This is the fixed foot of a 770 kg robot arm. It stands on eight M20 floor studs, on 400 x 300 and 300 x 400 mm round the turning axis. At 200 mm height it carries a reducer: pilot Ø332 and 66 deep, sixteen M12 on Ø366, open below for cables that rise on the axis. The cables enter 398 mm behind the axis, through a plate with six M6 centred 87 mm up; the inside there needs a hatch on each side.

Behind the axis, on a face 168 mm high, stand a stop lever's Ø20 pivot (at 368 mm) and two 64 x 60 stop posts (at 296 mm, 98 to each side), each with two M16 and a 12 mm dowel. A post can take 175 kN, 29 mm above that face. The arm tilts the base by up to 13.2 kN m. A dog sweeps round at 205 to 253 mm radius, 222 mm up. An 8 mm dowel on the reducer's Ø366 brings its grease port to a Ø12 hole through the barrel, 180 mm up and 36 mm in front of the axis, on the left as seen from behind. A Ø398 cover on six M6 closes the barrel from below. An 8 mm pin that sets the arm's zero drops in 250 mm behind the axis, and the site's earth strap takes an M6 on the box. Dusty shops, 400 a year.

The base has to be stiff, hold many threads and let cables through, which points to one hollow casting. Ductile iron in sand suits 400 a year, and a single core forms barrel, cable box and the passage between them.

The barrel is about Ø420 with a 30 mm wall. At 13.2 kN m it sees about 6 MPa where the cable passage opens it, so threads set the metal, not strength. The 30 mm top ring keeps the reducer's M12 holes blind: 23 mm of thread, about 28 mm with the drill point. The box's lid is also 30 mm, for the posts' M16 threads and the pivot; its other walls are 12 mm or a little more.

The foot is 26 mm thick, 24 mm at the studs, and 456 mm across its locating edges, with M12 jacking threads in the corners. The box is milled 6 mm clear of the floor, so only the foot bears. Hatch windows of 44 x 88 mm open both sides. Outside faces have draft, and machined ones extra stock. On the rear face the draft takes 4.3 mm of that by the cable plate's top edge, 160 mm up. With 5.5 mm at the bottom, only 1.2 mm would be left there of the 3 mm or so that this face needs to clean up on a sand casting of this size. So the pattern's rear face stands 7.5 mm proud at the bottom, which leaves 3.2 mm at that edge, and the panel face's cut reaches 8 mm out.

CAD program (FreeCAD, mm):

```python
"""Base."""

import math

import FreeCAD as App
import Part
from FreeCAD import Vector

DRAFT = 1.5
STOCK = 3  # on the faces of a casting that are machined
LEAD_IN = 0.5
DRILL_POINT = 140
POINT = 1 / math.tan(math.radians(DRILL_POINT / 2))

THREADS = {  # pitch, core and clear: ISO 4762 cap screws, ISO 273 medium holes
    6: (1, 5, 6.6),
    12: (1.75, 10.2, 13.5),
    16: (2, 14, 17.5),
    20: (2.5, 17.5, 22),
}


def top(z, x=0, y=0):
    return App.Placement(Vector(x, y, z), App.Rotation())


def under(z, x=0, y=0):
    return App.Placement(Vector(x, y, z), App.Rotation(Vector(1, 0, 0), 180))


def near(y, x=0, z=0):
    return App.Placement(Vector(x, y, z), App.Rotation(Vector(1, 0, 0), 90))


def far(y, x=0, z=0):
    return App.Placement(Vector(x, y, z), App.Rotation(Vector(1, 0, 0), -90))


def rear(x, y=0, z=0):
    turn = App.Rotation(Vector(0, 0, 1), 90) * App.Rotation(Vector(1, 0, 0), -90)
    return App.Placement(Vector(x, y, z), turn)


def polar(r, angle):
    return r * math.cos(math.radians(angle)), r * math.sin(math.radians(angle))


def circle_of(d, count, first=0):
    return [polar(d / 2, first + 360 * k / count) for k in range(count)]


def corners(w, h):
    return [(u * w / 2, v * h / 2) for u, v in ((1, 1), (-1, 1), (-1, -1), (1, -1))]


def spots(face, points=((0, 0),)):
    return [face * App.Placement(Vector(x, y, 0), App.Rotation()) for x, y in points]


def outline_of(points, z=0, inset=0):
    """A closed wire through (x, y) or (x, y, corner radius). A counterclockwise one can be set in."""
    flat = [Vector(p[0], p[1], z) for p in points]
    bends = []
    for k, p in enumerate(points):
        before = (flat[k] - flat[k - 1]).normalize()
        after = (flat[(k + 1) % len(flat)] - flat[k]).normalize()
        turn = before.cross(after).z
        spread = 1 + before.dot(after)
        corner = flat[k] + Vector(-before.y - after.y, before.x + after.x, 0) * (inset / spread)
        if len(p) < 3 or not p[2]:
            bends.append([corner])
            continue
        r = p[2] - inset if turn > 0 else p[2] + inset
        reach = r * abs(turn) / spread
        middle = corner + (after - before).normalize() * (math.hypot(r, reach) - r)
        bends.append([corner - before * reach, middle, corner + after * reach])
    edges = []
    for k, bend in enumerate(bends):
        edges.append(Part.LineSegment(bends[k - 1][-1], bend[0]).toShape())
        if len(bend) == 3:
            edges.append(Part.Arc(*bend).toShape())
    return Part.Wire(edges)


def block(points, z, height, edge=0, draft=DRAFT):
    """An outline drawn up with draft, its far edge rounded."""
    inset = height * math.tan(math.radians(draft))
    solid = Part.makeLoft([outline_of(points, z), outline_of(points, z + height, inset)], True, True)
    if edge:
        solid = solid.makeFillet(edge, [e for e in solid.Edges if e.CenterOfMass.z > z + height - 0.01])
    return solid


def box_of(w, h, corner=0, x=0):
    return [(x + u, v, corner) for u, v in corners(w, h)]


def spun(points):
    """A body of revolution about Z, through (radius, height) or (radius, height, corner radius)."""
    wire = outline_of(points)
    wire.rotate(Vector(0, 0, 0), Vector(1, 0, 0), 90)
    return Part.Face(wire).revolve(Vector(0, 0, 0), Vector(0, 0, 1), 360)


# The room that one cut takes out at each place, from `above` over it to `depth` under it


def placed(room, places):
    return [room.transformed(place.toMatrix()) for place in places]


def pocket(places, w, length, depth=0, above=0, corner=0):
    face = Part.Face(outline_of(box_of(w, length, corner), -depth))
    return placed(face.extrude(Vector(0, 0, depth + above)), places)


def sink(places, d, depth=0, above=0):
    return placed(Part.makeCylinder(d / 2, depth + above, Vector(0, 0, -depth)), places)


def seat(places, d, depth):
    r = d / 2
    return placed(spun([(0, 0), (0, -depth), (r, -depth), (r, -LEAD_IN), (r + LEAD_IN, 0)]), places)


def drill(places, d, depth):
    r = d / 2
    return placed(spun([(0, 0), (0, -depth - POINT * r), (r, -depth), (r, 0)]), places)


def ream(places, d, depth):
    r = d / 2
    return placed(spun([(0, 0), (0, -depth - 1 - POINT * r), (r - 0.15, -depth - 1), (r - 0.15, -depth), (r, -depth), (r, 0)]), places)


def tapped(places, d, depth, through=False):
    pitch, core, clear = THREADS[d]
    depth += 2.5 * pitch * through
    drilled = depth + 2 * pitch  # depth of a thread's core hole
    r, inner = d / 2, core / 2
    return placed(spun([(0, 0), (0, -drilled - POINT * inner), (inner, -drilled), (inner, -depth), (r, -depth), (r, 0)]), places)


def threads(places, d, length, grip):
    """Threads for cap screws whose heads lie `grip` over the places."""
    return tapped(places, d, math.ceil(length - grip + 1.5 * THREADS[d][0]))


J1_PILOT = 332
FOOT_HALF, FOOT_WAIST, FOOT_EAR, FOOT_H = 228, 217, 120, 25
ANCHOR_WIDE, ANCHOR_NARROW, ANCHOR_SPOT, JACK_SPAN = 400, 300, 40, 404
BARREL_R, BARREL_WALL, BASE_H, BASE_LID = 211, 30, 200, 30
BOX_REAR, BOX_FRONT, BOX_HALF, BOX_H, BOX_WALL, BOX_LIFT, NECK_HALF = -398, -262, 130, 168, 12, 6, 98
PANEL, PANEL_WINDOW, PANEL_T = rear(BOX_REAR, 0, 87), (200, 104), 4
HATCH_X, HATCH_Z, HATCH_SPAN = -326, 77, (58, 111)
HATCH_WINDOW = (44, 88)
HATCHES = [near(-BOX_HALF, HATCH_X, HATCH_Z), far(BOX_HALF, HATCH_X, HATCH_Z)]
LEVER_X = -368
POST_X = -296
POST_Y = 98
LEVER_PIN = 20
LEVER_PIN_SUNK = 11.5
BOX_LID = 30
J1_CASE_CIRCLE = 366
J1_LUGS = 16
LUG_GRIP = 35
FLOOR_D, FLOOR_Z, FLOOR_T = 398, 9, 2  # the cover that closes the base from below
ZERO_PIN_X, ZERO_PIN = -250, 8  # at J1's zero a pin drops through the turntable into the base
BASE_PORT, PORT_ACCESS = far(202, 36, 180), 12  # J1's plug, and the tube that its grease leaves by, pass through the base here and screw into the reducer's case
ANCHOR_POINTS = corners(ANCHOR_WIDE, ANCHOR_NARROW) + corners(ANCHOR_NARROW, ANCHOR_WIDE)
J1_CASE_DOWEL = polar(J1_CASE_CIRCLE / 2, 180 + 180 / J1_LUGS)  # between two lugs; it brings the case's grease port to the base's hole
PANEL_POINTS = [(y, z) for y in (-110, 0, 110) for z in (-61, 61)]
FLOOR_POINTS = circle_of(380, 6, 30)
POST_SCREW_POINTS = [(POST_X + x, side * (POST_Y + 6)) for side in (-1, 1) for x in (-17, 17)]
POST_DOWEL_POINTS = [(POST_X, side * (POST_Y + 12)) for side in (-1, 1)]

BASE_CUTS = [
    # sole
    pocket(spots(under(0, -87)), 680, 470, above=STOCK),
    # lift the box off the floor
    pocket(spots(under(0, -324)), 180, 300, BOX_LIFT, corner=12),
    # locating edges
    pocket([face(side * FOOT_HALF, x, FOOT_H / 2) for face, side in ((near, -1), (far, 1)) for x in (-166, 166)], 130, 42, above=STOCK, corner=11),
    # floor cover recess and threads
    sink(spots(under(0)), FLOOR_D + 2, FLOOR_Z),
    threads(spots(under(FLOOR_Z), FLOOR_POINTS), 6, 12, FLOOR_T),
    # anchor holes
    drill(spots(under(0), ANCHOR_POINTS), THREADS[20][2], FOOT_H + 2),
    # jacking threads
    tapped(spots(under(0), corners(JACK_SPAN, JACK_SPAN)), 12, FOOT_H + 1, through=True),
    # J1 reducer face
    sink(spots(top(BASE_H)), 2 * BARREL_R, above=STOCK),
    # stop face
    pocket(spots(top(BOX_H, -335)), 170, 340, above=STOCK),
    # room for the lever
    pocket(spots(top(BOX_H, -214)), 30, 130, above=BASE_H - BOX_H, corner=11),
    # J1 reducer seat
    seat(spots(top(BASE_H)), J1_PILOT, BASE_LID + 1),
    # anchor spot faces
    sink(spots(top(FOOT_H - 1), ANCHOR_POINTS), ANCHOR_SPOT, above=4),
    # J1 case threads and dowel hole
    threads(spots(top(BASE_H), circle_of(J1_CASE_CIRCLE, J1_LUGS)), 12, 55, LUG_GRIP),
    ream(spots(top(BASE_H), [J1_CASE_DOWEL]), 8, 8),
    # stop post threads and dowel holes
    tapped(spots(top(BOX_H), POST_SCREW_POINTS), 16, BOX_LID, through=True),
    ream(spots(top(BOX_H), POST_DOWEL_POINTS), 12, 16),
    # zero pin hole
    ream(spots(top(BOX_H, ZERO_PIN_X)), ZERO_PIN, 15),
    # earth thread, for the site's earth strap
    threads(spots(top(BOX_H, -374, -112)), 6, 12, 0),
    # lever pivot seat and thread
    seat(spots(top(BOX_H, LEVER_X)), LEVER_PIN, LEVER_PIN_SUNK),
    tapped(spots(top(BOX_H - LEVER_PIN_SUNK, LEVER_X)), 16, BOX_LID - LEVER_PIN_SUNK, through=True),
    # panel face, window and threads
    pocket(spots(PANEL), 290, 190, above=8),
    pocket(spots(PANEL), PANEL_WINDOW[0], PANEL_WINDOW[1], 20, corner=11),
    threads(spots(PANEL, PANEL_POINTS), 6, 12, PANEL_T),
    # hatch faces, windows and threads
    pocket([p for face in HATCHES for p in spots(face, [(-8, 0)])], 168, 220, above=7, corner=12),
    pocket(HATCHES, HATCH_WINDOW[0], HATCH_WINDOW[1], 17, corner=12),
    tapped([p for face in HATCHES for p in spots(face, corners(*HATCH_SPAN))], 6, BOX_WALL + 5, through=True),
    # grease spot face, and the hole for the grease plug
    sink([BASE_PORT], 16, above=4),
    drill([BASE_PORT], PORT_ACCESS, 42),
]


def base_skin():
    quarter = [(FOOT_WAIST, FOOT_EAR - 30, 30), (FOOT_HALF, FOOT_EAR, 30), (FOOT_HALF, FOOT_HALF + 2.5, 36), (FOOT_EAR, FOOT_HALF + 2.5, 30), (FOOT_EAR - 30, FOOT_WAIST, 30)]
    foot = [(u * x, v * y, r) for u, v in corners(2, 2) for x, y, r in quarter[:: round(u * v)]]
    box_l = BOX_FRONT - BOX_REAR + 7.5  # the draft takes 4.3 of the 7.5 by the cable plate's top edge
    barrel = spun([(0, 0), (BARREL_R + 1, 0), (BARREL_R - 4, BASE_H - 11, 6), (BARREL_R - 13, BASE_H + STOCK), (0, BASE_H + STOCK)])
    blend = spun([(0, -5), (BARREL_R + 18, -5), (BARREL_R + 18, 1.5), (BARREL_R + 1.5, 2.5, 15), (BARREL_R - 1, 24), (0, 24)])
    blend = blend.translated(Vector(0, 0, FOOT_H)).common(block(foot, -STOCK, 60))  # the barrel's blend
    box = block(box_of(box_l, 2 * BOX_HALF + 12, 12, BOX_FRONT - box_l / 2), -STOCK, BOX_H + 2 * STOCK, 6)
    neck = block(box_of(140, 2 * NECK_HALF + 8, 0, BOX_FRONT + 30), -STOCK, BOX_H, 6)
    pads = block(box_of(70, 2 * NECK_HALF + 22, 9, BOX_FRONT + 76), -STOCK, BOX_H, 3)  # pads on the neck; they run down to the foot, to draw
    skin = block(foot, -STOCK, FOOT_H + STOCK + 1, 2)
    for body in (barrel, blend, box, neck, pads):
        skin = skin.fuse(body).removeSplitter()
    return skin


def base_cores():
    inner, lid, bore, floor = BARREL_R - BARREL_WALL, BASE_H - BASE_LID, J1_PILOT / 2 - STOCK, BOX_LIFT + BOX_WALL
    room = spun([(0, -40), (inner - 2, -40), (inner, -STOCK), (inner - 3, lid, 8), (bore, lid), (bore - 2, BASE_H + 30), (0, BASE_H + 30)])
    box = block(box_of(BOX_FRONT - BOX_REAR - 2 * BOX_WALL - 4, 2 * (BOX_HALF - BOX_WALL), 14, (BOX_REAR + BOX_FRONT) / 2), floor, BOX_H - floor - BOX_LID, 8)
    neck = block(box_of(140, 2 * (NECK_HALF - BOX_WALL), 10, BOX_FRONT + 35), floor, BOX_H - floor - BOX_LID - 2, 8)
    for body in (box, neck):
        room = room.fuse(body).removeSplitter()
    return room


piece = base_skin().cut(base_cores()).removeSplitter()
for rooms in BASE_CUTS:
    piece = piece.cut(rooms)

result = piece.removeSplitter()
Part.show(result)
```
